Rear half of a robot forearm's cover; hands and knocks are its only loads.

- Datum: the wrist axis is X, the forearm's axis is Y, and the halves part at Z = 0. This one lies below.
- Root: a column of 55 mm radius turns about Y beyond the seam at Y = -261.5.
- Wrist: a hub turns about X beyond the seam at X = 12. A drum of up to 45 mm radius, its axis 88 mm from X and in the plane X = 0, swings past the forearm.
- Casting inside: 36.6 mm radius about X as far as X = 44.6, narrowing to 32.9 mm from X = 46.8 on, and a neck up to 21 mm either side of Z = 0 along the forearm's slim part.
- A side cover takes over outside a curve through (80, 20), (96, -76), (76, -183) and (58, -250).
- Screws, 2.9 mm tapping, from the front: (±47.8, -241.5), (59, -214), (6, -185), (50, ±37.8). The last four pass 5 mm lugs.
- The front half leaves a gate mark on its seam at (62, -90).
- 1,500 a year.

The swinging wrist drum decides the shape. A straight tube would stand in its way, so the round root is scooped out and runs into a blade on one side, which ends in a hub of 45 mm radius about the wrist axis.

The shell is moulded in PC-ABS with a 2.4 mm wall. It is split lengthwise, so root, blade and hub all leave the mould along Z. The blade is about 26 mm deep on this side, which leaves a little over 2 mm between its inside and the 21 mm casting.

Both running ends stop 0.35 mm short of the seam's middle and lean by 0.6° for release. The outer side is left open along the cover's curve.

Six posts have 2.3 mm pilot holes. Four of them stop 2.5 mm short of the parting and clamp the lugs. A relief 6 mm wide and 0.6 mm deep in the seam clears the other half's gate mark, so the halves close fully.

The model, in build123d:

```python
"""Forearm back shell."""

from bisect import bisect
from collections import namedtuple
from functools import cache
from itertools import accumulate
from math import copysign, cos, dist, hypot, pi, radians, sin, sqrt, tan
from build123d import *

UPPER_ARM = 316
ELBOW_OFFSET = 82.5
FOREARM = 384
WRIST_OFFSET = 88
ARM_R = 55
WRIST_R = 45
WALL = 2.4
GAP = 0.35  # from a shell's end to the middle of a running seam
DRAFT, END_DRAFT = 1.0, 0.6
GATE_RELIEF = (6, 0.6)  # width and depth of the relief in a half shell's seam, over the vestige of the other half's gate
COLUMN = 193.5  # from the shoulder axis to the seams of A1 and A3
ELBOW_COLUMN = UPPER_ARM - COLUMN  # from the elbow axis to the seams of A3 and A5
FOREARM_ROOT = FOREARM - ELBOW_COLUMN
HUB_SEAM = 12  # seam of A6, from the forearm's axis
SEAM_SCREW = 20  # from a seam to the nearest shell screws
ARM_SCREW = ARM_R - 7.2
WRIST_SCREW = WRIST_R - 7.2
BOSS_D, BOSS_SINK_D, BOSS_WEB = 8.4, 6, 3.6
BOSS_HEAD, BOSS_NUT = 7, 12.5  # from the parting to the floors of the two sunken holes
BOSS_CLEAR, BOSS_PILOT = 3.3, 2.3
EAR_T = 5
Drum = namedtuple("Drum", "r knee taper pole dome edge")  # a cylinder to the knee, a cone, and a dome of that radius
Boss = namedtuple("Boss", "x y z web ear")  # web: the way to the nearest wall; ear: the links that have a lug here
SHOULDER_DRUM = Drum(ARM_R, 52, 6.5, 129, 60, 3)
SHOULDER_NECK = [(-200, -55, 55, 55, 2), (-138, -55, 55, 55, 2), (-100, -55, 59, 55, 2), (-70, -35, 71, 54, 1.9), (-40, -5, 88, 53, 1.8), (0, 8, 90, 49, 1.8)]
SHOULDER_SCOOP = ((-30, -104, 114), (10, -66, 168))  # floor and wall: a point and the way each faces
SHOULDER_SECTIONS = [(0, -55, -198, 55, -198), (4, -55, -162, 55, -168), (9, -55, -128, 55, -146), (13, -45, -112, 55, -128), (17, -22, -100, 56, -108), (21, 0, -86, 60, -86),
                     (25, 8, -69, 76, -63), (30, 6, -60, 106, -45), (38, 3, -57, 129, 0), (46, 0.5, -56, 105, 46), (52, -1.8, -55.5, 52, 55), (58, -4, -55, -4, 55)]
ELBOW_TOP, ELBOW_KNEE, ELBOW_TAPER, ELBOW_EDGE = -35, -88, 6, 22  # the column's closed end
ELBOW_NECK = (-6, 54, 41, 2.4)
ELBOW_SECTIONS = [(0, -128, -27, -128, -138), (4, -102, -27, -94, -138), (9, -82, -26, -56, -134), (15, -71, -22, -36, -108), (20, -64, -17, -30, -80),
                  (24, -59, -10, -14, -64), (29, -55, 2, 14, -52), (33, -44, 31, 35, -40)]
ELBOW_CORNER = (51.4, -54.7)
HUB_DRUM = Drum(WRIST_R, 78, 11, 130, 85, 9)
FOREARM_NECK = [(-270, -55, 55, 55, 2), (-242, -55, 55, 55, 2), (-200, -55, 62, 52, 2), (-160, -36, 76, 41, 2), (-120, 24, 88, 26, 2), (-80, 60, 95, 16, 2)]
FOREARM_BLADE = [(-240, 20, 42, 10, 2.4), (-222, 22, 60, 18, 2.6), (-208, 26, 78, 23, 2.8), (-190, 36, 88, 25, 2.8), (-154, 52, 97, 26, 2.8),
                 (-104, 62, 107, 26, 2.8), (-55, 68, 118, 28, 2.8), (0, 72, 124, 33, 2.6)]
FOREARM_SCOOP = ((-50, -206, 119), (62, -100, 168))
FOREARM_SECTIONS = [(0, -55, -266, 55, -266), (5, -55, -220, 55, -240), (10, -42, -202, 62, -221), (16, -8, -183, 82, -204), (22, 30, -158, 92, -172), (27, 54, -127, 100, -135),
                    (32, 63, -90, 110, -92), (36, 66, -60, 118, -56), (40, 62, -50, 127, -24), (45, 57, -47, 129, 12), (51, 50, -46, 112, 38), (56, 34, -45, 66, 45), (61, 8, -45, 8, 45)]
COVER_EDGE = [(80, 70), (80, 20), (80, -20), (90, -48), (96, -76), (86, -138), (76, -183), (68, -211), (58, -250)]
FOREARM_BOSSES = [Boss(-ARM_SCREW, SEAM_SCREW - FOREARM_ROOT, 0, 180, ()), Boss(ARM_SCREW, SEAM_SCREW - FOREARM_ROOT, 0, 0, ()), Boss(59, -214, 0, None, (5,)), Boss(6, -185, 0, None, (5,)),
                  Boss(HUB_SEAM + 38, WRIST_SCREW, 0, 90, (5,)), Boss(HUB_SEAM + 38, -WRIST_SCREW, 0, -90, (5,))]
FOREARM_GATES = {1: Pos(62.3, -90) * Rot(Z=170), -1: Pos(60.5, -100) * Rot(Z=170)}  # of each half, on the blade's inner side
WRIST_BODY = [(-70, 45, 131, 43, 2), (-38, 45, 131, 43, 2), (-14, 43, 134, 45, 2), (34, 43, 134, 45, 2), (60, 42, 133, 41, 2.1), (92, 42, 131, 31, 2.3)]
WRIST_WEB = ((10, 52, 123), (48, -33, 228), 25, 11)  # upper edge, lower edge, thickness on the cap's side and on the forearm's
KEYPAD_AT, KEYPAD_TILT = (WRIST_OFFSET, 72), 11.3
WRIST_SECTIONS = [(0, 45, -59, 131, -59), (5, 40, -30, 131, -30), (14, 30, 14, 133, 14), (20, 30, 46, 133, 40), (29, 30, 77.5, 133, 57), (33, 38, 80.7, 138, 60.7), (35, 38, 81.9, 138, 61.9)]
BASE_FRONT = 18
NOSE_ROWS = [(-5, 76, 72.5), (40, 75, 65.5), (78, 74, 58), (86, 73, 56.8), (93, 62, 56.5), (100, 54, 56.2), (112, 48, 56)]  # height, half width, radius of the nose
NOSE_SECTIONS = [(0, -70, -3, 70, -3), (9, -70, 72, 70, 72), (25, -70, 110, 70, 110)]


def blend(a, b, size):
    """Distance to two bodies that are joined by a fillet."""
    return min(a, b) - max(size - abs(a - b), 0) ** 2 / size / 4


def trim(a, b, size):
    """Distance to what two bodies have in common, with its edge rounded."""
    return -blend(-a, -b, size)


def along(rows, t):
    """The row at t, on a curve through the given rows that never overshoots them."""
    t = min(max(t, rows[0][0]), rows[-1][0])
    k = min(bisect(rows, (t, 1e9)), len(rows) - 1)
    before, a, b, after = rows[max(k - 2, 0)], rows[k - 1], rows[k], rows[min(k + 1, len(rows) - 1)]
    step = b[0] - a[0]
    s, row = (t - a[0]) / step, []
    for i in range(1, len(a)):
        rate = (b[i] - a[i]) / step
        left = rate if before is a else (a[i] - before[i]) / (a[0] - before[0])
        right = rate if after is b else (after[i] - b[i]) / (after[0] - b[0])
        start = 2 * rate * left / (rate + left) if rate * left > 0 else 0
        end = 2 * rate * right / (rate + right) if rate * right > 0 else 0
        row.append(a[i] + step * s * (rate * s * (3 - 2 * s) + (1 - s) * ((1 - s) * start - s * end)))
    return row


def to_oval(x, z, x0, x1, half, n):
    """Distance to an oval from x0 to x1; n is 2 for an ellipse and more for a fuller one."""
    a = (x1 - x0) / 2
    u, v = abs(x - x0 - a) / a + 1e-9, abs(z) / half + 1e-9
    k = (u**n + v**n) ** (1 / n)
    return (k - 1) / hypot((u / k) ** (n - 1) / a, (v / k) ** (n - 1) / half)


def to_slope(x, y, x0, y0, facing):
    return (x - x0) * cos(radians(facing)) + (y - y0) * sin(radians(facing))


def to_drum(x, rho, drum):
    side = trim(rho - drum.r, to_slope(rho, x, drum.r, drum.knee, drum.taper), 2)
    rise = x - drum.pole + drum.dome
    return trim(side, hypot(max(rise, 0), rho) - drum.dome + min(rise, 0), drum.edge)


def to_scoop(x, y, scoop, size):
    return blend(to_slope(x, y, *scoop[0]), to_slope(x, y, *scoop[1]), size)


def ramp(t):
    t = min(max(t, 0), 1)
    return t * t * (3 - 2 * t)


def shoulder_form(x, y, z):
    """Links 1 and 2: a column that leans out into a domed drum, scooped for the other link's drum."""
    column = trim(max(to_oval(x, z, *along(SHOULDER_NECK, y)), y), to_scoop(x - z * z / 500, y, SHOULDER_SCOOP, 24), 14)
    return blend(column, to_drum(x, hypot(y, z), SHOULDER_DRUM), 6 + 16 * ramp(x / 90) * ramp(-y / 60))


def elbow_body(x, y, z):
    rho = hypot(x, z + ELBOW_OFFSET)
    side = trim(rho - ARM_R, to_slope(rho, y, ARM_R, ELBOW_KNEE, ELBOW_TAPER), 2)
    column = trim(side, y - ELBOW_TOP + rho**2 / 900, ELBOW_EDGE)
    neck = to_oval(x, (z - y) / sqrt(2), *ELBOW_NECK) + max(-(y + z) / sqrt(2) - 62, 0) ** 2 / 110
    flare = trim(hypot(y, z) - ARM_R + 1.5, abs(x - 24) - 41, 12)
    return blend(blend(column, neck, 14), flare, 11)


def elbow_form(x, y, z):
    """Links 3 and 4: a closed column and the slanting neck that flares into the drum. Where the parting steps, the skin runs straight along the pull."""
    return elbow_body(x, y, z) - elbow_body(*ELBOW_CORNER, min(max(z, -ELBOW_OFFSET), -8)) * ramp(1 - dist((x, y), ELBOW_CORNER) / 30) * ramp(-z / 8)


def forearm_form(x, y, z):
    """Link 5: a scooped round root, a blade on one side and the hub of the wrist."""
    root = trim(to_oval(x, z, *along(FOREARM_NECK, y)), to_scoop(x - z * z / 400, y, FOREARM_SCOOP, 30), 10)
    blade = to_oval(x, z, *along(FOREARM_BLADE, y))
    arm = max(blend(root + max(y + 80, 0), blade, 7), y)
    return blend(arm, to_drum(x, hypot(y, z), HUB_DRUM), 3 + 13 * ramp(-y / 50))


def wrist_form(x, y, z):
    """Link 6: the drum of A7 with its sloping top, and the web that ties it to the drum of A6."""
    upper, lower, front, back = WRIST_WEB
    web = trim(trim(to_slope(x, y, *upper) + z * z / 70, to_slope(x, y, *lower) + z * z / 70, 10), abs(x - 48) - 34 + z * z / 70, 10)
    web = trim(web, max(z - front, -z - back), 7)
    body = blend(to_oval(x, z, *along(WRIST_BODY, y)), web, 10)
    return trim(body, to_slope(x, y, *KEYPAD_AT, 90 - KEYPAD_TILT), 5)


def nose_form(x, y, z):
    """The base's front: a round nose that runs out into two wings. Y is up, Z forward."""
    half, nose = along(NOSE_ROWS, y)
    wings = trim(to_slope(abs(x), z, 60, 31, 75), to_slope(abs(x), z, half, BASE_FRONT, 2), 7)
    return trim(blend(hypot(x, z) - nose, wings, 2 + 12 * ramp((100 - y) / 25)), -z - 24, 10)


def skin_section(form, a, b, up, wall, count=48):
    """The skin's outline, or that of the room behind its wall, in the plane through a and b."""
    inside = [p for k in range(21) if form(*(p := [u + (v - u) * k / 20 for u, v in zip(a, b)])) < -wall]
    middle = inside[len(inside) // 2]
    across = [(q - p) / dist(a, b) for p, q in zip(a, b)]

    def outside(x, y, z):
        d = form(x, y, z)
        if -2 * wall < d < 0:
            d /= max(hypot(form(x + 0.2, y, z) - d, form(x, y + 0.2, z) - d, form(x, y, z + copysign(0.2, z)) - d) / 0.2, 0.6)
        return d + wall

    def edge_point(angle):
        def at(r):
            return [m + r * (cos(angle) * u + sin(angle) * v) for m, u, v in zip(middle, across, up)]

        near, far, d_near = 0, 0, -1
        while (d_far := outside(*at(far))) < 0:
            near, d_near, far = far, d_far, far + max(-0.7 * d_far, 2)
        for _ in range(4):
            r = near + (far - near) * d_near / (d_near - d_far)
            if (d := outside(*at(r))) < 0:
                near, d_near = r, d
            else:
                far, d_far = r, d
        return at(r)

    angles = [2 * pi * k / count for k in range(count + 1)]
    for _ in range(2):
        points = [edge_point(angle) for angle in angles]
        run = list(zip([0, *accumulate(map(dist, points, points[1:]))], angles))
        angles = [along(run, run[-1][0] * k / count)[0] for k in range(count + 1)]
    return [Vector(*edge_point(angle)) for angle in angles[:-1]]


@cache
def skin_sections(link, wall):
    form, rows, plane = {"shoulder": (shoulder_form, SHOULDER_SECTIONS, Plane.XY), "elbow": (elbow_form, ELBOW_SECTIONS, Plane.YZ),
                         "forearm": (forearm_form, FOREARM_SECTIONS, Plane.XY), "wrist": (wrist_form, WRIST_SECTIONS[:-2] if wall else WRIST_SECTIONS, Plane.XY),
                         "nose": (nose_form, NOSE_SECTIONS, Plane.XY)}[link]
    ends = [along(rows, k) for k in range(rows[-1][0] + 1)]
    return [skin_section(form, *(tuple(plane.from_local_coords(tuple(p))) for p in (e[:2], e[2:])), tuple(plane.z_dir), wall) for e in ends]


@cache
def skin(link, side, wall=0):
    """A link's outer body, or with wall the room in it. The loft closes on the far side: side is 1 or -1 for the halves, 0 or 2 for the outer or inner edge."""
    wires, n = [], 2 if link == "elbow" else 5
    for points in skin_sections(link, wall):
        k = len(points) * ((side + 2) % 4) // 4
        p = points[k:] + points[:k]
        curve = Edge.make_spline(p[n : 1 - n], [(p[n + 1] - p[n - 1]) / 2, (p[1 - n] - p[-1 - n]) / 2], parameters=list(range(len(p) + 1 - 2 * n)), scale=False)
        wires.append(Wire([curve, Edge.make_line(p[-n], p[0]), Edge.make_line(p[0], p[n])]))
    return Solid.make_loft(wires)


Moulding = namedtuple("Moulding", "outer room far cuts")  # the full shape, its hollow, what lies beyond the parting, and its ends and openings


def broken(corners):
    """The corners of an outline; a third number is the chamfer at that corner."""
    points = []
    for k, (x, y, *size) in enumerate(corners):
        ends = (corners[k - 1][:2], corners[(k + 1) % len(corners)][:2])
        points += [(x + (u - x) * size[0] / dist((x, y), (u, v)), y + (v - y) * size[0] / dist((x, y), (u, v))) for u, v in ends] if size else [(x, y)]
    return points


def outline(corners, plane=Plane.XY):
    return plane * Face(Wire.make_polygon(broken(corners)))


def half_section(corners):
    """The half section (radius, height) of a round piece."""
    return outline(corners, Plane.XZ)


def round_body(corners):
    return Solid.revolve(half_section(corners), 360, Axis.Z)


def rod(d, start, way, length, draft=0):
    """A cylinder, or with draft a cone that widens along its way."""
    plane = Plane(Vector(start), z_dir=way)
    return Solid.make_cone(d / 2, d / 2 + length * tan(radians(draft)), length, plane) if draft else Solid.make_cylinder(d / 2, length, plane)


def block(x0, x1, y0, y1, z0, z1):
    return Solid.make_box(abs(x1 - x0), abs(y1 - y0), abs(z1 - z0), Plane((min(x0, x1), min(y0, y1), min(z0, z1))))


def lofted(faces, ruled=False):
    return Solid.make_loft([face.outer_wire() for face in faces], ruled)


def less(shape, *others):
    return Compound(shape.cut(*others).solids())


def joined(shape, *others):
    return Compound(shape.fuse(*others).solids())


def beyond(side, z=0):
    return block(-400, 400, -400, 400, z, z - 400 * side)


def moulded(form):
    with BuildPart() as piece:
        add(form.outer)
        for hollow in (form.far, form.room, form.cuts)[: 2 + bool(form.cuts)]:
            add(hollow, mode=Mode.SUBTRACT)
    return piece.part


def screw_pocket(d, floor, head_d, top, start=-2):
    """What a stepped core pin leaves: the shank's hole up to the floor, and the well of the head."""
    lean = tan(radians(END_DRAFT))
    taper = (floor - start) / 2 * lean
    return round_body([(0, start), (d / 2 - taper, start), (d / 2 + taper, floor), (head_d / 2, floor), (head_d / 2 + (top - floor) * lean, top), (0, top)])


def shell_bosses(bosses, side, heads, within):
    """The screw bosses of one half shell, most of them tied to the wall by a web, and their sunken holes."""
    posts, holes = [], []
    for boss in bosses:
        at = Pos(boss.x, boss.y, boss.z) * Rot(Z=boss.web or 0)
        foot = EAR_T / 2 if boss.ear else -1
        posts.append(at * rod(BOSS_D, (0, 0, side * foot), (0, 0, side), within, DRAFT))
        if boss.web is not None:
            web = [Pos(8, 0, side * (foot + rise)) * Face.make_rect(10, BOSS_WEB + 2 * rise * tan(radians(DRAFT))) for rise in (0.5, within - 1)]
            posts[-1] = joined(posts[-1], at * lofted(web, True))
        d, floor = (BOSS_CLEAR, BOSS_HEAD) if heads else (BOSS_PILOT, BOSS_NUT)
        holes.append(at * Rot(X=90 - 90 * side) * screw_pocket(d, floor, BOSS_SINK_D, floor + within))
    return posts, holes


def column_end(y, side, z=0):
    return Pos(0, y + GAP, z) * Rot(X=-side * END_DRAFT) * block(-80, 200, 0, -70, -80, 80)


def drum_end(x, side):
    return Pos(x + GAP) * Rot(Y=side * END_DRAFT) * block(0, -50, -66, 80, -80, 80)


def gate_relief(gate, side, start=-2 * WALL, end=WALL):
    width, depth = GATE_RELIEF
    section = outline([(end * (width / 2 + depth - z), side * z) for end, z in ((-1, -1), (-1, depth), (1, depth), (1, -1))], Plane.YZ.offset(start))
    return gate * Solid.extrude(section, (end - start, 0, 0))


def cover_side(side, lean=0):
    """All that lies outside (1) or inside (-1) the edge of the forearm's cover. With lean, it is the ramp of a mould's core, which meets that edge at the hub's crest."""
    edge = Edge.make_spline([Vector(p) for p in COVER_EDGE])
    rest = Wire.make_polygon([COVER_EDGE[-1], (COVER_EDGE[-1][0], -400), (400 * side, -400), (400 * side, 400), (COVER_EDGE[0][0], 400), COVER_EDGE[0]], close=False)
    slope = tan(radians(lean))
    return Solid.extrude(Pos(WRIST_R * abs(slope) + 200 * slope, 0, -200) * Face(Wire([edge, *rest.edges()])), (-400 * slope, 0, 400))


@cache
def forearm_moulding(side):
    posts, holes = shell_bosses(FOREARM_BOSSES, side, side > 0, 50)
    ends = [column_end(-FOREARM_ROOT, side), drum_end(HUB_SEAM, side)]
    return Moulding(skin("forearm", side), less(skin("forearm", side, WALL), *posts), [beyond(side), gate_relief(FOREARM_GATES[-side], side)], [cover_side(1), *ends, *holes])


@cache
def make_forearm_back_shell():
    return moulded(forearm_moulding(-1))


result = make_forearm_back_shell()
```
